- Pivot between a folding chair's back post and its side. It must let the back recline 15° from upright and stop it at both ends. One part for left and right; 10,000 a year.
- Datum: the mouth of a plastic box in the side, 19 mm deep. The box is 32 mm square with R3 corners at its floor, and its 0.6° draft opens it to 32.4 mm at the mouth. Its 3 mm floor has a 14.3 mm hole.
- The post's face is 8.5 mm outside the mouth. The post is 12 mm thick with a 27 × 13 mm slot, R2.5 corners, turned 7.5° to its length.
- An M6 screw runs through everything, with a 22 mm washer between its head and the post and a 30 mm washer under its nut, beyond the box's floor. The nut must not clamp that floor.
- A return spring, 17 mm bore and 21 mm outside, lies in the box round the pivot. One leg bears on the hub, the other on the box.
- Torque on the stops: 28 N·m.

Stops, key and bearing in one small piece suit a zinc die casting.

The stops are the box's own walls. The cup is a 31.7 mm square trimmed by two squares turned 7.5° either way, so four flats meet the walls upright and four others reclined. At a mean lever of about 6.5 mm, 28 N·m puts 1,100 N on each flat, roughly 9 MPa on average, with higher peaks at the corners. The cup is widest 7 mm inside the mouth, which keeps the load off the box's free edge and gives a parting line.

Inside, a 25.5 mm square room holds the spring round a tapering nose. The upper rim is cut back 3 mm to let its leg out. The nose stands 0.15 mm beyond the box's floor, so the nut tightens its washer on zinc and the hub still turns.

On the other side, a 30 × 16 mm neck meets the post's face. The 26.9 × 12.9 mm spigot is 11.8 mm long, short of the post's thickness, so the screw draws the post onto the shoulder.

The model, in FreeCAD:

```python
"""Hub. The cup turns in the side's box until four flats lie on its walls, upright or reclined. Its origin is on the pivot's axis at the box's mouth; its z points into the box, its x down."""

from math import radians, tan
import FreeCAD as App
import Part
from FreeCAD import Vector

HALF_WIDTH = 250
FLANGE_W = 38
WEB_X, WEB, DRAFT = 232.5, 3, 0.6
BOX = 32  # the pocket behind the arm
ROOT_R = 0.8
EDGE_R = 0.5
BAR_T = 12
POST_X = 197.5
TILT = 15  # from upright to reclined
HUB, HUB_ROOM, HUB_FLOOR, HUB_NOTCH = 31.7, 25.5, 3, 3  # a cup that fills the box
BELLY, BELLY_DRAFT = 7, 3  # the cup is widest this far in, and keeps its load off the box's free edge
HUB_DRAFT, CORE_DRAFT, END_PLAY, HUB_PLAY = 0.9, 1.5, 0.15, 0.05
NOSE = 15
KEY, KEY_R, KEY_PLAY, KEY_WALL, SHOULDER = (27, 13), 2.5, 0.1, 2.2, 1.5  # the hub's spigot and its slot in the post
SCREW_HOLE = 6.4
INNER_X = HALF_WIDTH - FLANGE_W
NECK_L, KEY_L = INNER_X - POST_X - BAR_T / 2, BAR_T - 2 * KEY_PLAY  # the screw draws the post onto the neck's shoulder
HUB_T = WEB_X - WEB / 2 - INNER_X - END_PLAY
NOSE_L = HUB_T + WEB + 2 * END_PLAY  # the nut tightens on the nose, and leaves the web free

X_AXIS, Z_AXIS = Vector(1, 0, 0), Vector(0, 0, 1)


def level(z):
    return Vector(0, 0, z)


def downward(solid):
    return solid.rotated(Vector(), X_AXIS, 180)


def frustum(width, height, length, inset_x, inset_y):
    """A block on z = 0 whose sides lean in by the insets at its top."""
    x, y = width / 2, height / 2
    wedge = Part.makeWedge(-x, 0, -y, -y + inset_y, -x + inset_x, x, length, y, y - inset_y, x - inset_x)
    return wedge.rotated(Vector(), X_AXIS, 90)


def rounded(width, height, radius, length, draft):
    """A drafted block on z = 0 with conical corners."""
    inset = length * tan(radians(draft))
    x, y = width / 2 - radius, height / 2 - radius
    corner = Part.makeCone(radius, radius - inset, length, Vector(), Z_AXIS, 90)
    parts = [frustum(2 * x, height, length, 0, inset)]
    for i, (cx, cy) in enumerate(((x, y), (-x, y), (-x, -y), (x, -y))):
        parts.append(corner.rotated(Vector(), Z_AXIS, 90 * i).translated(Vector(cx, cy, 0)))
    return frustum(width, 2 * y, length, inset, 0).multiFuse(parts).removeSplitter()


def cup(length, draft):
    """The cup's outline, drafted from z = 0 up."""
    inset = length * tan(radians(draft))
    solid = frustum(HUB, HUB, length, inset, inset)
    for turn in (-TILT / 2, TILT / 2):
        solid = solid.common(frustum(pocket, pocket, length, inset, inset).rotated(Vector(), Z_AXIS, turn))
    return solid


def edges_at(shape, z, x=HUB, y=HUB):
    """The edges that lie at height z, within x and y of the axis."""
    box = App.BoundBox(-x, -y, z - 0.1, x, y, z + 0.1)
    return [edge for edge in shape.Edges if box.isInside(edge.BoundBox)]


pocket = BOX + 2 * ((WEB_X - INNER_X - BELLY) * tan(radians(DRAFT)) - HUB_PLAY)

hub = downward(cup(BELLY, BELLY_DRAFT)).translated(level(BELLY))
hub = hub.fuse(cup(HUB_T - BELLY, HUB_DRAFT).translated(level(BELLY))).removeSplitter()
hub = hub.makeChamfer(ROOT_R, edges_at(hub, HUB_T))

# the spring's leg leaves over the upper half of the rim
hub = hub.cut(Part.makeBox(BOX, BOX, HUB_NOTCH, Vector(-BOX, -BOX / 2, HUB_T - HUB_NOTCH)))

room = rounded(HUB_ROOM, HUB_ROOM, 3, HUB_T - HUB_FLOOR, CORE_DRAFT)
hub = hub.cut(downward(room).translated(level(HUB_T)))
nose_h = NOSE_L - HUB_FLOOR
nose = Part.makeCone(NOSE / 2, NOSE / 2 - nose_h * tan(radians(CORE_DRAFT)), nose_h, level(HUB_FLOOR))
hub = hub.fuse(nose).removeSplitter()
hub = hub.makeFillet(EDGE_R, edges_at(hub, HUB_FLOOR))

for start, length, grown in ((0, NECK_L, SHOULDER), (NECK_L, KEY_L, -KEY_PLAY / 2)):  # neck and spigot
    section = rounded(KEY[0] + 2 * grown, KEY[1] + 2 * grown, KEY_R + grown, length, HUB_DRAFT)
    hub = hub.fuse(downward(section).translated(level(-start))).removeSplitter()

# the neck's root under the cup
root_x, root_y = KEY[0] / 2 + SHOULDER + 0.2, KEY[1] / 2 + SHOULDER + 0.2
hub = hub.makeFillet(0.3, edges_at(hub, 0, root_x, root_y))

# the hollow in the spigot, rounded at its end
hollow = rounded(KEY[0] - 2 * KEY_WALL, KEY[1] - 2 * KEY_WALL, 2, NECK_L + KEY_L, CORE_DRAFT)
hub = hub.cut(hollow.translated(level(-NECK_L - KEY_L)))
core_x, core_y = KEY[0] / 2 - KEY_WALL, KEY[1] / 2 - KEY_WALL
hub = hub.makeFillet(EDGE_R, edges_at(hub, 0, core_x, core_y))

hub = hub.cut(Part.makeCone(SCREW_HOLE / 2, SCREW_HOLE / 2 + NOSE_L * tan(radians(HUB_DRAFT)), NOSE_L))

result = hub
Part.show(result)
```
